Inside a radio-controlled boat's formed hull, one bed is to carry two drive motors, the steering servo and an electronics shelf; 120 a year, with bilge water about. The datum is the keel line at the after face of a frame, which has half-round drain holes, 7 mm wide, in its lower edge at x 0 and ±20. The hull's inner surface is given, and 0.2 mm is kept for epoxy. Each motor bracket has two M3 screws, at x 26 and 46 to port and at x -26 and -46 to starboard, 98.5 aft and 16.7 up, on a foot that slopes down aft by 5°. The servo's ears rest 54.4 up, with screws at x ±5, 97.1 and 146.6 aft, and 29 mm of free depth below. The shelf lies 68 up on M3 screws at (±38, 9 aft) and (0, 74 aft). A motor stalls at 0.14 N m, the servo at 0.29 N m.

Motors and servo must line up with shafts and rudders, but a formed hull offers no true surface. One printed piece carries all the seats in their right places and follows the hull's curve underneath. PA12 powder printing makes that shape without a tool.

The loads are small: a stalled motor pulls its screws with 0.14 / 0.020 = 7 N. So the bed is a 3 mm skin, cut back to a narrow spine and two cross members. The brackets' pads slope by 5°, and pads and shelf posts have 4 mm holes, 7 mm deep, for M3 inserts. The servo stands on two posts with windows through them, and a low rib between them keeps out of its 29 mm.

Two half-round pegs, 6.8 mm wide, enter the frame's outer drain holes and locate the bed. A notch of 7 x 7 mm in its front edge keeps the middle hole open for bilge water.

CAD program (build123d, mm):

```python
"""Motor bed. x to port, y aft from the boat's stem, z up from the outside of the keel; the brief's datum, at the frame's after face, lies at y 372."""

import functools
import math
from build123d import *

LENGTH, BEAM = 785, 185
HULL_WALL = 1.8
BOND, BEDDING = 0.1, 0.2  # bond lines: between cut faces, and of filled epoxy on the formed inside of the hull
FORE_DECK = 108
SIDE_DRAFT = 1
STEM_HALF, QUARTER_R = 22, 10
BOW_LINE = [(STEM_HALF, 0), (47, 17), (64, 41), (77, 76), (87, 126), (BEAM / 2, 205)]
LINES = [((-14, 82), (12, -14, 88), (24, -14, 92), (44, -14, 98)),
         ((8, 74), (12, 8, 83), (30, 8, 88), (60, 4, 93)),
         ((26, 60), (17, 36, 76), (42, 34, 86), (80, 26, 92)),
         ((38, 32), (26, 70, 50), (52, 72, 82), (94, 66, 93)),
         ((66, 8), (38, 106, 24), (66, 116, 70), (98, 116, 100)),
         ((120, 0), (52, 150, 3), (80, 156, 24), (95, 160, 98)),
         ((190, 0), (56, 205, 0), (86, 210, 6), (96, 210, 74)),
         ((270, 0), (56, 275, 0), (88, 275, 8), (98, 275, 48)),
         ((360, 0), (56, 360, 0), (88, 360, 9), (98, 360, 42)),
         ((450, 0), (56, 450, 0), (88, 450, 9), (98, 450, 42)),
         ((540, 10), (56, 540, 12), (86, 540, 20), (98, 540, 44)),
         ((630, 32), (56, 630, 35), (82, 630, 39), (98, 630, 48)),
         ((710, 38), (56, 710, 41), (80, 710, 45), (98, 710, 50)),
         ((800, 39), (56, 800, 42), (80, 800, 46), (98, 800, 50))]
PLATE = 3
MID_FRAME = 372
AFT_FRAME = 548
FRAME_FLOOR = 11
LIMBER = 7
BED_PEG_X = 20  # the mid frame is notched over two pegs of the motor bed
SERVO_SPLINE = 15.4
SERVO_HOLES = [(x, y) for x in (-34.85, 14.65) for y in (-5, 5)]
SERVO_POSTS = [(-39, -30.55), (10.35, 19)]  # along its case, on each side of a window of 40.9
HORN_TOP = SERVO_SPLINE + 1
SHAFT_X = 36
PROP_Y = 702
PROP_Z = 18.5
SHAFT_SLOPE = 5
WASHER_T = 0.8
MOTOR_Z = -248.5
MOUNT_DROP = 22
MOUNT_FOOT = 25
MOUNT_SCREWS = (10, 18)
RUDDER_TUBE_Z = (38.5, 64)
TILLER_T = 6
STEER_Y = 504
STEER_DEPTH = 29  # room under the ears for any standard servo
TILLER_Z = RUDDER_TUBE_Z[1] + WASHER_T
LINK_Z = TILLER_Z + TILLER_T
SHELF_Z = 68
SHELF_POSTS = [(38, 381), (-38, 381), (0, 446)]
LOW = (Align.CENTER, Align.CENTER, Align.MIN)
HIGH = (Align.CENTER, Align.CENTER, Align.MAX)
SIDES = (1, -1)


def block(x, y, z):
    """A box between the given pairs of coordinates."""
    x, y, z = sorted(x), sorted(y), sorted(z)
    return Solid.make_box(x[1] - x[0], y[1] - y[0], z[1] - z[0], Plane((x[0], y[0], z[0])))


def rod(d, start, way, length):
    """A cylinder from a point along a direction."""
    return Solid.make_cylinder(d / 2, length, Plane(start, z_dir=way))


def aim(at, z, x=None):
    """The place at a point whose z, and x, point as given."""
    return Plane(at, x_dir=x, z_dir=z).location


def polar(length, angle):
    return Vector(length, 0).rotate(Axis.Z, angle)


def faired(points):
    """Cuts the corners of a run of points twice."""
    for _ in range(2):
        points = [points[0], *(p for a, b in zip(points, points[1:]) for p in (a * 0.75 + b * 0.25, a * 0.25 + b * 0.75)), points[-1]]
    return points[:1] + points[3:-3] + points[-1:]


def bottom(inset):
    """The port half of the bottom and the bow's flare, inset along its normal."""
    stations = list(zip(faired([Vector(-0.5, *row[0]) for row in LINES]), *(faired([Vector(row[k]) for row in LINES]) for k in (1, 2, 3))))

    def spot(i, t):
        a, b, c, d = stations[min(max(i, 0), len(stations) - 1)]
        return a * (1 - t) ** 3 + b * 3 * t * (1 - t) ** 2 + c * 3 * t * t * (1 - t) + d * t ** 3

    def normal(i, t):
        return (spot(i, t + 0.01) - spot(i, t - 0.01)).cross(spot(i + 1, t) - spot(i - 1, t)).normalized()

    net = [[spot(i, k / 10) + normal(i, k / 10) * inset for k in range(11)] for i in range(len(stations))]
    return Face.make_surface_from_array_of_points(net, tol=0.03, min_deg=3, max_deg=3)


def half_beam(z, inset=0.0):
    return BEAM / 2 - inset - (FORE_DECK - z) * math.tan(math.radians(SIDE_DRAFT))


def plan(z, inset):
    """The port half of the topsides' outline at height z: stem plate, bow, side, quarter, transom."""
    side = half_beam(z, inset)
    inset, ways = BEAM / 2 - side, [polar(1, 28), Vector(0, 1)]
    sheer = Edge.make_spline([Vector(p) for p in BOW_LINE], ways, scale=False)
    points = [sheer @ (k / 8) + (sheer % (k / 8)).rotate(Axis.Z, 90) * inset for k in range(1, 9)]
    stem, end = Vector(STEM_HALF - inset / 4, inset), LENGTH - inset
    a, b = Vector(side, LENGTH - QUARTER_R), Vector(BEAM / 2 - QUARTER_R, end)
    return Wire([Edge.make_line((0, inset), stem), Edge.make_spline([stem, *points], ways, scale=False), Edge.make_line(points[-1], a),
                 Edge.make_tangent_arc(a, (0, 1), b), Edge.make_line(b, (0, end)), Edge.make_line((0, end), (0, inset))])


@functools.cache
def hull_form(inset):
    """The hull as one solid, inset from its skin, and running on above the deck."""
    half = Solid.make_loft([plan(z, inset).moved(Pos(0, 0, z)) for z in (-4, FORE_DECK + 10)], ruled=True)
    half = max(half.split(bottom(inset), Keep.ALL), key=lambda s: s.center().Z)
    return half.fuse(half.mirror(Plane.YZ)).clean()


def room():
    """What may be bonded into the hull fills no more than this."""
    return hull_form(HULL_WALL + BEDDING)


def shaft_line(side):
    return Pos(side * SHAFT_X, PROP_Y, PROP_Z) * Rot(-90 - SHAFT_SLOPE, 0, 0)


STEER_SERVO = aim((0, STEER_Y, LINK_Z - HORN_TOP), (0, 0, 1), (0, 1, 0))
MOUNT_FEET = [shaft_line(s) * Pos(0, 0, MOTOR_Z) * aim((k * MOUNT_SCREWS[0], MOUNT_DROP, MOUNT_SCREWS[1]), (0, -1, 0)) for s in SIDES for k in SIDES]

ear_z = LINK_Z - HORN_TOP
with BuildPart() as p:
    add(block((-56, 56), (MID_FRAME + BOND, STEER_Y + 21), (0, 24)))
    for x, y in ((46, (MID_FRAME, 389)), (7, (389, 452)), (12, (482, AFT_FRAME))):  # cut back to a spine and two cross members
        add([block((s * x, s * 60), y, (0, 24)) for s in SIDES], mode=Mode.SUBTRACT)
    with BuildSketch():  # the forward bilge drains through the mid frame's limber hole and this notch
        with Locations((0, MID_FRAME)):
            SlotOverall(2 * LIMBER, LIMBER, rotation=90)
    extrude(amount=FRAME_FLOOR, mode=Mode.SUBTRACT)
    add(room().moved(Pos(0, 0, PLATE)), mode=Mode.SUBTRACT)
    for s in SIDES:  # seats for the motor mounts, at the shafts' slope, and the pegs under the mid frame
        add([shaft_line(s) * block((k * (MOUNT_SCREWS[0] - 5), k * (MOUNT_SCREWS[0] + 7)), (MOUNT_DROP, 45), (MOTOR_Z + 4, MOTOR_Z + MOUNT_FOOT)) for k in SIDES])
        add(rod(LIMBER - 2 * BOND, (s * BED_PEG_X, MID_FRAME - PLATE, HULL_WALL), (0, 1, 0), 2 * PLATE))
    for y in SERVO_POSTS:
        add(block((-10, 10), (STEER_Y + y[0], STEER_Y + y[1]), (0, ear_z)))
        add(block((-6.5, 6.5), (STEER_Y + y[0], STEER_Y + y[1]), (16, ear_z - 12)), mode=Mode.SUBTRACT)
    add(block((-1.5, 1.5), (440, STEER_Y + 12), (0, ear_z - STEER_DEPTH)))
    with Locations(*SHELF_POSTS):
        Cone(4.5, 4, SHELF_Z, align=LOW)
    add(room(), mode=Mode.INTERSECT)
    with Locations(*MOUNT_FEET, *[Pos(x, y, SHELF_Z) for x, y in SHELF_POSTS]):
        Cylinder(2, 7, align=HIGH, mode=Mode.SUBTRACT)  # M3 inserts
    with Locations(STEER_SERVO):
        with Locations(*SERVO_HOLES):
            Cylinder(1.4, 10, align=HIGH, mode=Mode.SUBTRACT)

result = p.part
```
